Small spacer for the inside of an air valve, two per valve and two valves per product, so 2,000 a year. Datum: a shoulder in the valve's bore, 6.5 mm inside diameter. Behind it lies a thinner O-ring, 1.5 mm, which the first spacer has to keep in. From the shoulder to the closed end is 19.2 mm. The bore is 7.3 mm for the first 11.3 mm, then opens to 7.8 mm.

Both spacers and one O-ring, 1.9 mm thick, share that length; the ring sits between them and wants 2.2 mm. A 4 mm stem slides through the middle and mustn't touch them. Air at 5.5 bar enters or leaves through 4.2 mm holes in the bore's wall, centred 4.2 and 14.2 mm from the shoulder, and has to reach the stem from any side. Nowhere may the passage be tighter than 3 mm². The fitter drops them in blind.

Blind assembly means it mustn't matter which spacer goes where, which end goes first or how it is turned. So both are the same, with equal ends. The length follows: 19.2 less 2.2, halved, is 8.5 mm.

A groove round the middle, 6.2 mm across and 4 wide, collects air from the port at any angle. Two 2.5 mm cross holes lead it inward. The groove passes 2.2 mm² each way round, 4.4 in all, and each hole 4.9, so neither is the throttle. The 4.6 mm bore leaves 0.3 mm round the stem. That passes about 4 mm² and still backs both O-rings, the thinner one over the outer 0.95 mm of its 1.25 mm room.

At 7.25 mm outside, the barrel slides into the 7.3 mm bore with 0.05 mm of play. That centres the first one. The second has only its first 0.6 mm in that bore; the rest stands in the 7.8 mm part with 0.55 mm of play. Leaning on the wall there, it is 0.27 mm off centre at the stem's tip, so it still clears the stem, but only just. It is turned from free-cutting brass, which suits a small part at 2,000 a year and doesn't rust in damp air. The wall under the groove is 0.8 mm.

CAD program (build123d, mm):

```python
"""Valve barrel. Spaces the O-rings, and leads air from its port to the stem."""

from build123d import *

BARREL_L = 8.5
BARREL_D = 7.25
BARREL_BORE = 4.6
BARREL_WAIST = (6.2, 4)
BARREL_HOLE = 2.5


def turned(*points):
    """The half section of a turned piece about z, from (diameter, height) corners."""
    return Face(Wire.make_polygon([(d / 2, 0, z) for d, z in points]))


low, high = ((BARREL_L + s * BARREL_WAIST[1]) / 2 for s in (-1, 1))
with BuildPart() as barrel:
    revolve(turned((BARREL_BORE, 0), (BARREL_D, 0), (BARREL_D, low), (BARREL_WAIST[0], low), (BARREL_WAIST[0], high), (BARREL_D, high),
                   (BARREL_D, BARREL_L), (BARREL_BORE, BARREL_L)))
    with Locations(Location((0, 0, BARREL_L / 2), (0, 90, 0))):
        Cylinder(BARREL_HOLE / 2, BARREL_D, mode=Mode.SUBTRACT)

result = barrel.part
```
